- The left upright of a folding chair's back. Two people's habits matter: sitters lean on it, and carriers swing it over the rear feet to fold the chair, so its rear edge must slide freely.
- Datum: the rear rail's axis. "Up" follows the back, which leans 9° rearward.
- Rear rail: an 18.9 mm tenon at the datum, fixed in the post.
- Three bowed slats, flush with the post's front, 49 mm forward of the datum. Their ends fill heights 125 to 163, 242 to 280 and 359 to 401 mm. Each is 14 mm thick at the post's inner face, thinning to 8 mm at its outer face.
- The top slat's upper corner has an 18 mm radius.
- A 6 mm stud crosses at 35 mm forward, 307 mm up, and ties the post to the arm. Its inner washer and tail are 18 mm across and 3.6 mm high, and must lie flush.
- Sideways room: 23 mm.
- Load: 200 N from any slat.

The rail and the slats are 49 mm out of line, so the post has a round foot, 42 mm wide, that sweeps forward into a straight upright. It is routed from 22 mm oak with the grain along the upright. The depth grows from 24 mm at the top by 2° of taper, to 33 mm at the lowest slat. The middle slat's recess is weakest: a push on the top slat bends it with 12 Nm, or about 22 MPa in the wood beside the rivet's sink.

The slat recesses are open at the front and on both sides, so a cutter can run straight through. Their floors are bevelled to the slats' ends, which lets those ends be glued flat.

Each slat is riveted through. The sinks in the rear edge all stop 20 mm behind the front, so one rivet length serves every slat and no slat rivet stands proud to catch on the feet. An 18.5 mm sink takes the stud's washer and tail. The outer top corner follows the slat's 18 mm radius.

The model, in CadQuery:

```python
"""Left post."""

from math import cos, radians, sin, tan
import cadquery as cq

STOCK = 22
SIDE_GAP = 2
INNER_X = 182
OUTER_X = INNER_X + STOCK + SIDE_GAP
BACK_HALF = OUTER_X + STOCK / 2
BORE = 19
LEG_WIDTH = 42
POST_HEIGHT = 401
POST_FRONT = -49
POST_TOP_DEPTH = 24
POST_TAPER = 2
POST_FOOT_ANGLE, POST_KNEE_R, POST_EDGE_R, CORNER_R = 20, 220, 4, 18
SLAT_THICK = 12
SLAT_HEIGHT = 42
TOP_SLAT_HEIGHT = 46
BOW_ANGLE = 15
LAP_FLAT = 16
SHOULDER = 4
LAP_PLAY = 0.2
SLAT_PITCH, SLAT_RIVET_UP = 117, 23
SLAT_LEVELS = [POST_HEIGHT - TOP_SLAT_HEIGHT - n * SLAT_PITCH for n in (2, 1, 0)]
SLAT_HEIGHTS = [SLAT_HEIGHT, SLAT_HEIGHT, TOP_SLAT_HEIGHT]
STUD_HEIGHT = 307
STUD_HOLE = 6.1
STUD_SINK_D, STUD_SINK = 18.5, 3.6  # the inner washer and the peened tail lie flush
RIVET_D = 5
RIVET_HOLE = 5.1
BURR_SINK_D, SLAT_BURR_SEAT = 11, 20  # behind each slat


def polar(length, angle):
    return cq.Vector(length * cos(radians(angle)), length * sin(radians(angle)))


def post_depth(height):
    return POST_TOP_DEPTH + (POST_HEIGHT - height) * tan(radians(POST_TAPER))


STUD_ON_POST = (POST_FRONT + post_depth(STUD_HEIGHT) / 2, STUD_HEIGHT)


def knee_ends(before, knee, after):
    """Where the knee's arc meets the straight lines on either side of it."""
    back, ahead = (before - knee).normalized(), (after - knee).normalized()
    reach = POST_KNEE_R / tan(back.getAngle(ahead) / 2)
    return knee + back * reach, knee + ahead * reach


def post_outline():
    """A round foot that sweeps forward into a straight, tapering upright."""
    lean, taper = radians(POST_FOOT_ANGLE), tan(radians(POST_TAPER))
    heel, up = polar(LEG_WIDTH / 2, POST_FOOT_ANGLE), polar(1, 90 + POST_FOOT_ANGLE)
    front_knee = -heel + up * ((-heel.x - POST_FRONT) / sin(lean))
    rear_knee = heel + up * ((heel.x - POST_FRONT - post_depth(heel.y)) / (sin(lean) - cos(lean) * taper))
    top = [cq.Vector(POST_FRONT, POST_HEIGHT), cq.Vector(POST_FRONT + POST_TOP_DEPTH, POST_HEIGHT)]
    front_low, front_high = knee_ends(-heel, front_knee, top[0])
    rear_high, rear_low = knee_ends(top[1], rear_knee, heel)
    sole = up * (-LEG_WIDTH / 2)
    return (
        cq.Workplane("XY", origin=(0, 0, -STOCK / 2))
        .moveTo(-heel.x, -heel.y)
        .lineTo(front_low.x, front_low.y)
        .tangentArcPoint((front_high.x, front_high.y), relative=False)
        .lineTo(top[0].x, top[0].y)
        .lineTo(top[1].x, top[1].y)
        .lineTo(rear_high.x, rear_high.y)
        .tangentArcPoint((rear_low.x, rear_low.y), relative=False)
        .lineTo(heel.x, heel.y)
        .threePointArc((sole.x, sole.y), (-heel.x, -heel.y))
        .close()
    )


def lap_thickness(x):
    """From the posts' front to a slat's straight rear face, at x from the chair's middle."""
    return SLAT_THICK / cos(radians(BOW_ANGLE)) + (BACK_HALF - LAP_FLAT - x) * tan(radians(BOW_ANGLE))


upright = (
    post_outline()
    .extrude(STOCK)
    .edges("not |Z")
    .fillet(POST_EDGE_R)
    .faces(">Z")
    .workplane(origin=(0, 0, 0))
    .pushPoints([(0, 0)])
    .hole(BORE)
    .pushPoints([STUD_ON_POST])
    .cboreHole(STUD_HOLE, STUD_SINK_D, STUD_SINK)
)

foot_rivet = (
    cq.Workplane(cq.Plane(origin=(0, 0, 0), xDir=(0, 0, 1), normal=polar(1, POST_FOOT_ANGLE)))
    .circle(RIVET_HOLE / 2)
    .extrude((LEG_WIDTH + RIVET_D) / 2, both=True)
)
upright = upright.cut(foot_rivet)

slat_rivets = [(level + SLAT_RIVET_UP, 0) for level in SLAT_LEVELS]
rivet_holes = (
    cq.Workplane("YZ", origin=(POST_FRONT - RIVET_D / 2, 0, 0))
    .pushPoints(slat_rivets)
    .circle(RIVET_HOLE / 2)
    .extrude(SLAT_BURR_SEAT + RIVET_D)
)
burr_sinks = (
    cq.Workplane("YZ", origin=(POST_FRONT + SLAT_BURR_SEAT, 0, 0))
    .pushPoints(slat_rivets)
    .circle(BURR_SINK_D / 2)
    .extrude(STOCK)
)
upright = upright.cut(rivet_holes).cut(burr_sinks)

recess = [(-STOCK, STOCK), (lap_thickness(OUTER_X - STOCK), STOCK), (lap_thickness(OUTER_X + STOCK), -STOCK), (-STOCK, -STOCK)]
for level, height in zip(SLAT_LEVELS, SLAT_HEIGHTS):  # recesses; their floors are bevelled to the bow
    upright = upright.cut(
        cq.Workplane("XZ", origin=(0, level + SHOULDER - LAP_PLAY / 2, 0))
        .polyline([(POST_FRONT + depth, z) for depth, z in recess])
        .close()
        .extrude(-(height - SHOULDER + LAP_PLAY))
    )

# the top corner follows the top slat's
corner = (
    cq.Workplane("YZ")
    .center(POST_HEIGHT, -STOCK / 2)
    .rect(2 * CORNER_R, 2 * CORNER_R)
    .extrude(2 * POST_FRONT)
    .cut(
        cq.Workplane("YZ")
        .center(POST_HEIGHT - CORNER_R, CORNER_R - STOCK / 2)
        .circle(CORNER_R)
        .extrude(2 * POST_FRONT)
    )
)
result = upright.cut(corner)
```
